A slotted steel flap, 1.2 kg, covers the controls of a gas fireplace. At each end it needs one part that holds it shut and also keeps it on its pivot pin.

Datum: x outward from the inner face of the flap's end lip, y back from the flap's front, z from its mid-height.

- The lip is 1.2 mm thick, 20 mm deep and reaches z ±59.5.
- The fixed jamb is at x 3.7.
- A 6 mm pin on the jamb at y 26.6, z 0 ends at x 0.7; the catch holds behind it and must draw the flap back against fixed stops.
- The 6 mm pivot pin at y 9, z 51 ends at x -4.3. It enters the lip through a slot open to the rear.

The other end of the flap is a mirror image, and we want one part number for both. The flap should open with 10 to 30 N at its free edge, 113 mm from the pivot, and come off without tools. It gets warm there. Quantity: 12,000 a year.

Holding, drawing in and letting go all call for a spring, so the catch is one strip of 0.4 mm stainless 301. At 12,000 a year a small progressive die pays.

Two rivets at z ±8 fix it to the lip. Behind them a 24 mm wide finger runs back to a V-shaped nose. Its 35 degree flank overlaps the pin's edge by 0.4 mm, and that press draws the flap onto its stops.

To pass the pin, the nose gives way 2.2 mm over 21.5 mm. That takes about 16 N and gives 1.5 x 190,000 x 0.4 x 2.2 / 21.5² = 540 N/mm², safe for spring-hard 301. Two noses, 51 mm from the pivot, need about 15 N at the flap's edge.

A leaf with a 6.4 mm eye springs over the pivot pin, helped by a bent lead-in. Pulling the leaf inward frees the flap. There is a leaf at z +51 and another at -51, so the same part fits either end. Bends have an inside radius of six thicknesses.

The part in OpenSCAD (millimetres):

```openscad
// Panel catch. Its nose holds the panel shut, and the eye of one leaf springs over the pivot pin. Two leaves make it fit either end.

$fn = 96;

SIDES = [1, -1];
SPRING_T = 0.4;
LIP = 20;
FINGER_W = 24;
LEAF_W = 14;
RIVET_Y = 11.5;
RIVET_Z = 8;
RIVET_D = 3;
NOSE_ROOT = 28;
NOSE_Y = 33;
NOSE_END = 42;
NOSE_ANGLE = 35;
PANEL_EYE = 6.4;
PANEL_PIVOT = [0, 9, 51];
FLAT = 1;  // straight piece of each bent strip, ahead of its first corner
EPS = 0.01;  // overlap of the strips with the band

root = LIP - 2;
end = PANEL_PIVOT.z + LEAF_W / 2;
rise = tan(NOSE_ANGLE);
r = 6 * SPRING_T;  // inside a bend
r_out = r + SPRING_T;  // outside a bend
miter = SPRING_T * tan(NOSE_ANGLE / 2);
tip_x = -SPRING_T * cos(NOSE_ANGLE);  // across the sheet at a lead-in
tip_y = -SPRING_T * sin(NOSE_ANGLE);
lead_in = NOSE_END - NOSE_Y;

function xy(p) = [p.x, p.y];
function unit(v) = v / norm(v);

// Arc that rounds corner p between its neighbours a and b.
function fillet(a, p, b, radius) =
    let (
        u = unit(a - p),
        v = unit(b - p),
        half_angle = acos(u * v) / 2,
        reach = radius / tan(half_angle),
        centre = p + unit(u + v) * radius / sin(half_angle),
        first = p + u * reach,
        from = atan2(first.y - centre.y, first.x - centre.x),
        turn = sign(cross(v, u)) * (180 - 2 * half_angle),
        steps = ceil($fn * abs(turn) / 360)
    )
    concat(
        [first],
        [for (i = [1 : steps - 1])
            let (t = from + turn * i / steps)
            centre + radius * [cos(t), sin(t)]],
        [p + v * reach]
    );

// Outline through corners [x, y, radius]; radius 0 leaves a corner sharp.
function rounded(corners) =
    let (n = len(corners))
    [for (i = [0 : n - 1])
        let (
            a = corners[(i + n - 1) % n],
            p = corners[i],
            b = corners[(i + 1) % n]
        )
        each (p.z > 0 ? fillet(xy(a), xy(p), xy(b), p.z) : [xy(p)])];

// A bent strip of sheet, drawn in XY, rounded inside and outside its bends.
module strip(width, corners) {
    linear_extrude(width, center = true)
        polygon(rounded(corners));
}

// flat band with its two leaves
half = [
    [3, end, 2],
    [root - FLAT, end, 0],
    [root - FLAT, end - LEAF_W, 0],
    [root - 3, end - LEAF_W, 1],
    [root - 3, FINGER_W / 2, 3],
    [NOSE_ROOT - FLAT, FINGER_W / 2, 0],
];
other_half = [for (i = [len(half) - 1 : -1 : 0]) [half[i].x, -half[i].y, half[i].z]];

module band() {
    translate([-SPRING_T, 0, 0])
        rotate([90, 0, 90])
            linear_extrude(SPRING_T)
                difference() {
                    polygon(rounded(concat(half, other_half)));

                    // rivet holes and pivot eyes
                    for (s = SIDES) {
                        translate([RIVET_Y, s * RIVET_Z])
                            circle(d = RIVET_D + 0.1);
                        translate([PANEL_PIVOT.y, s * PANEL_PIVOT.z])
                            circle(d = PANEL_EYE);
                    }
                }
}

// nose: a ramp out, then the lead-in back
peak = rise * (NOSE_Y - NOSE_ROOT);
nose_tip = peak - rise * lead_in;
ramp_in = [0, NOSE_ROOT, r];
ramp_out = [-SPRING_T, NOSE_ROOT + miter, r_out];
peak_out = [peak, NOSE_Y, r_out];
peak_in = [peak - SPRING_T / cos(NOSE_ANGLE), NOSE_Y, r];

module nose() {
    strip(FINGER_W, [
        [0, NOSE_ROOT - FLAT - EPS, 0],
        ramp_in,
        peak_out,
        [nose_tip, NOSE_END, 0],
        [nose_tip + tip_x, NOSE_END + tip_y, 0],
        peak_in,
        ramp_out,
        [-SPRING_T, NOSE_ROOT - FLAT - EPS, 0],
    ]);
}

// lead-in lip on each leaf
lip_out = [0, root, r_out];
lip_in = [-SPRING_T, root - miter, r];

module lip() {
    strip(LEAF_W, [
        [0, root - FLAT - EPS, 0],
        lip_out,
        [-rise * lead_in, root + lead_in, 0],
        [-rise * lead_in + tip_x, root + lead_in + tip_y, 0],
        lip_in,
        [-SPRING_T, root - FLAT - EPS, 0],
    ]);
}

union() {
    band();
    nose();
    for (s = SIDES)
        translate([0, 0, s * PANEL_PIVOT.z])
            lip();
}
```
